We need the turning part of a small stopcock, 4,500 a year, that in one position joins a cup above to a vacuum header below and a quarter turn later joins the cup to a vent on the right, with every port shut halfway. Its steel seat has a 1:5 taper, 13.4 mm across at the ports (4.2 mm bores to cup and header, 2.5 mm to the vent) and wider to the front, and ends 11 mm before and behind them; behind it follow a 3 mm washer that must turn with the part, an O-ring squeezed to 2 mm and an M8 nut 16 mm long, which together pull with about 66 N, while a finger bar 7.08 mm thick and 45 mm long crosses 33 mm in front of the ports. It must hold 85 kPa without grease, turn with at most 12 N at fingers 37 mm apart, show its setting, and stand ethanol, detergent and steam at 121 °C with the nut slackened.

PTFE slides on steel without grease and stands ethanol and steam, so the plug can seal on its own surface. It is turned from rod, then cross-drilled.

The taper is 0.02 mm larger than the seat and is drawn tight by the nut. It begins 8.5 mm behind the ports, 2.5 mm short of the seat's end, so it can be drawn in that much further as it wears.

With a half angle of 5.7° the seat bears 66 / sin 5.7° = 665 N. At a friction of 0.06 that takes 665 × 6.8 × 0.06 = 270 N mm, and the washer adds about 27, so the fingers need 297 / 37 = 8 N.

The passage is a T of 4.2 mm bore: the run joins cup and header, and the branch serves the vent position. A T engraved on the 16 mm head shows how it lies.

The bar's hole is 7 mm, a press fit of 0.08 mm. A flat on the tail, 3.2 mm from the axis, keys the washer, so turning the plug does not undo the nut.

The part in OpenSCAD (millimetres):

```openscad
// Valve plug, stood on its tail: z = 0 is at the ports, and +z points to the front.

$fn = 96;

PORT_D = 4.2;
TAPER = 1 / 5;
SEAT_D = 13.4;
SEAT_PRESS = 0.02;  // on the diameter: the squeezed O-ring on the tail draws the plug so tight into its seat
HEAD_D = 16;
HEAD_END = 42;
HEAD_ROUND = 1.5;
BAR_AT = 33;
MARK_R = 5;  // a T on the head shows how the passage lies
MARK_W = 1;
MARK_DEPTH = 0.5;
BAR_HOLE = 7;
TAIL_D = 8;
TAIL_START = -8.5;
TAIL_END = -33;
TAIL_FLAT = 3.2;
eps = 0.01;

// Radius of the stopcock's taper.
function seat_r(z) = (SEAT_D + TAPER * z) / 2;

PLUG = [
    [TAIL_D / 2 - 1, TAIL_END],
    [TAIL_D / 2, TAIL_END + 1],
    [TAIL_D / 2, TAIL_START],
    [seat_r(TAIL_START) + SEAT_PRESS / 2, TAIL_START],
    [HEAD_D / 2, (HEAD_D - SEAT_D - SEAT_PRESS) / TAPER],
    for (a = [0 : 3.75 : 90])
        [HEAD_D / 2 - HEAD_ROUND + HEAD_ROUND * cos(a),
         HEAD_END - HEAD_ROUND + HEAD_ROUND * sin(a)]
];

// A slot of width w between two centres.
module slot(from, to, w) {
    hull()
        for (p = [from, to])
            translate(p) circle(d = w);
}

difference() {
    rotate_extrude()
        polygon(concat([[0, TAIL_END]], PLUG, [[0, HEAD_END]]));

    // T passage: the run lies along the bar
    rotate([0, 90, 0])
        cylinder(d = PORT_D, h = 2 * HEAD_D, center = true);
    rotate([-90, 0, 0])
        cylinder(d = PORT_D, h = HEAD_D);

    translate([0, 0, BAR_AT])
        rotate([0, 90, 0])
            cylinder(d = BAR_HOLE, h = 2 * HEAD_D, center = true);

    // keys the washer
    translate([-TAIL_D / 2, TAIL_FLAT, TAIL_START])
        mirror([0, 0, 1])
            cube([TAIL_D, TAIL_D, TAIL_START - TAIL_END + eps]);

    translate([0, 0, HEAD_END - MARK_DEPTH])
        linear_extrude(MARK_DEPTH + eps) {
            slot([-MARK_R, 0], [MARK_R, 0], MARK_W);
            slot([0, 0], [0, MARK_R], MARK_W);
        }
}
```
